- Closes the opening in a robot's front wall and carries the housing of the emergency stop button.
- Datum: the opening's centre, x across, z up. The opening is 80 mm high, between two slotted profiles 20 mm thick. Their slots, for M5 nuts, run level at z = ±50.
- Side panels stand at x = ±122.
- The housing passes forward through the opening. Its back covers x = -100 to 36 and z = ±38, and is open from x = -87 to 23 and z = ±34 for the wiring. It takes 4.2 mm tapping screws at x = -93 and 29, z = ±31.
- Load: a palm blow on the button at the datum, taken as 250 N toward the rear.
- Rain and dust outside, electrics inside; joints are bedded in sealant.
- 60 a year.

A flat plate behind the two profiles does the job, so it is laser-cut from 3 mm 5052 sheet without a bend.

It is 120 mm high and laps each profile by 20 mm, a broad band for the sealant. At 243 mm wide it keeps 0.5 mm from each side panel. Four 5.5 mm holes at x = ±80 and z = ±50 lie over the slots, where nuts can slide to meet them.

The window is 110 x 66 mm, as wide as the housing's open back, so plugs and contact block pass through. Its corners have a 5 mm radius. Four 4.5 mm holes beside it take the housing's screws from behind.

The blow falls midway between the plate's two pairs of screws, so each pair takes 125 N. The housing is stiff across the window, so the plate is weakest at the window's edge at x = 23, 57 mm from the nearer pair, where 54 mm of its height is left: at most 7.1 Nm makes 88 MPa, about half the sheet's yield strength.

The model, in build123d:

```python
"""Switch plate. Closes the front wall between its two profiles.

x runs across and y up, from the opening's centre; z points to the rear, from the profiles' rear faces.
"""

from build123d import *

CLEAR = {3: 3.4, 4: 4.5, 5: 5.5, 6: 6.6, 8: 9, 10: 11}  # clearance holes by thread
POD_W = 250
SHEET = 3
PANEL_OUT = POD_W / 2
PANEL_IN = PANEL_OUT - SHEET
CELL = 20
SLAT_W = 80
PLATE_SCREW_V = 80
HOUSING_H = 76
HOUSING_HALF = 36
HOUSING_END = -100
HOUSING_SCREWS = [(v, z) for v in (HOUSING_HALF - 7, HOUSING_END + 7) for z in (7 - HOUSING_H / 2, HOUSING_H / 2 - 7)]
SWITCH_SCREWS = [(v, z) for v in (-PLATE_SCREW_V, PLATE_SCREW_V) for z in (-(SLAT_W + CELL) / 2, (SLAT_W + CELL) / 2)]

with BuildPart() as plate:
    with BuildSketch():
        RectangleRounded(2 * PANEL_IN - 1, SLAT_W + 2 * CELL, 2)
        with Locations(((HOUSING_HALF + HOUSING_END) / 2, 0)):
            RectangleRounded(HOUSING_HALF - HOUSING_END - 26, HOUSING_H - 10, 5, mode=Mode.SUBTRACT)
    extrude(amount=SHEET)
    with Locations(SWITCH_SCREWS):
        Hole(CLEAR[5] / 2)
    with Locations(HOUSING_SCREWS):
        Hole(CLEAR[4] / 2)

result = plate.part
```
